Above the front cover of a compressed air regulator, 8 mm of the body's flat face stays bare; this cap fills that height, so that the cover's curved front runs on to the top of the body. Taking as datum the middle of the cover's top edge where it meets the body, the cover is 52 mm wide and stands out 6 mm at its ends and 14 mm in the middle, with two 4 mm holes through its 2 mm top wall, 13 mm to either side and 6 mm forward, and a 48 mm wide recess in the body behind it ends 3 mm above the datum. Cover and cap go onto the body together from the front, see only knocks and finger pressure in halls at 5 to 50 °C, and are needed 60,000 times a year.

What is wanted is a light filler piece that follows a curve and cannot work loose. Injection moulding in PA6 gives the curved shape in one shot, and the material is tough enough for a press fit.

The cap is a shell with 1.6 mm walls, open underneath, so there is little in it to sink. Only the two tabs at its back are thicker, at 2.8 mm, and any sink there is hidden against the body. Two pegs of 4.1 mm press into the cover's 4 mm holes, a squeeze of 0.1 / 4.1 = 2.4%. They are 3 mm long, so they pass right through the 2 mm wall, and their tips are tapered to find the holes. Each peg is hollow, which keeps its wall no thicker than that of the shell. Where it meets the top, though, that wall is 2.2 - 0.85 = 1.35 mm, or 84% of the 1.6 mm above it, and about 60% is usual under a face that shows. A faint ring may sink into the top over each peg; if the first mouldings show one, a core pin 2.4 mm thick at its end brings the root down to 1 mm.

Two tabs, 5 mm wide, reach 2.5 mm back into the body's recess and end 0.2 mm under its upper edge. They slide in as the cover is pushed on from the front, and from then on the cap cannot be lifted off its holes.

CAD program (CadQuery, mm):

```python
"""Cover cap."""

from math import radians, tan
import cadquery as cq

DRAFT = 0.6
PLAY = 0.2
BLOCK_W = 52
BODY_H = 86
SIDE = BLOCK_W / 2
POCKET_W = 48
POCKET_Z1 = 81
COVER_Z1 = 78
COVER_EDGE = 6
COVER_CROWN = 14
PEG_X, PEG_Y, PEG_D = 13, 6, 4


def lean(length, angle=DRAFT):
    return length * tan(radians(angle))


def turned(*points):
    """An outline of (radius, height) revolved about z."""
    return cq.Workplane("XZ").polyline(points).close().revolve(360, (0, 0, 0), (0, 1, 0))


def tapered(centre, width, height, depth, draft=DRAFT):
    """A drafted rectangular pad."""
    return cq.Workplane("XY").center(*centre).rect(width, height).extrude(depth, taper=draft)


def crown(inset, z0, z1, draft=0):
    """All that lies behind the cover's curved front, less an inset; y = 0 is the body's front face."""
    rise = COVER_CROWN - COVER_EDGE
    radius = (SIDE**2 + rise**2) / (2 * rise)
    return turned(
        (0, z0), (radius - inset, z0), (radius - inset - lean(z1 - z0, draft), z1), (0, z1)
    ).translate((0, radius - COVER_CROWN, 0))


height, wall = BODY_H - COVER_Z1, 1.6


def block(inset):
    pad = tapered((0, -COVER_CROWN), BLOCK_W - 2 * inset, 2 * (COVER_CROWN - inset), height)
    return crown(inset, 0, height - inset, DRAFT).intersect(pad)


cap = block(0).cut(block(wall)).faces(">Z").edges().chamfer(0.3)

# Pegs into the cover, and tabs under the edge of the body's pocket
peg = turned(
    (1, -3),
    (PEG_D / 2 - 0.2, -3),
    (PEG_D / 2 + 0.05, -2.4),
    (PEG_D / 2 + 0.05, 0),
    (PEG_D / 2 + 0.2, height - wall),
    (0.85, height - wall),
)
tab = cq.Workplane("XY").box(5, 3, POCKET_Z1 - COVER_Z1 - PLAY, centered=(True, True, False))
for side in (-1, 1):
    cap = cap.union(peg.translate((side * PEG_X, -PEG_Y, 0)))
    cap = cap.union(tab.translate((side * (POCKET_W - 8) / 2, 1, 0)))

result = cap
```
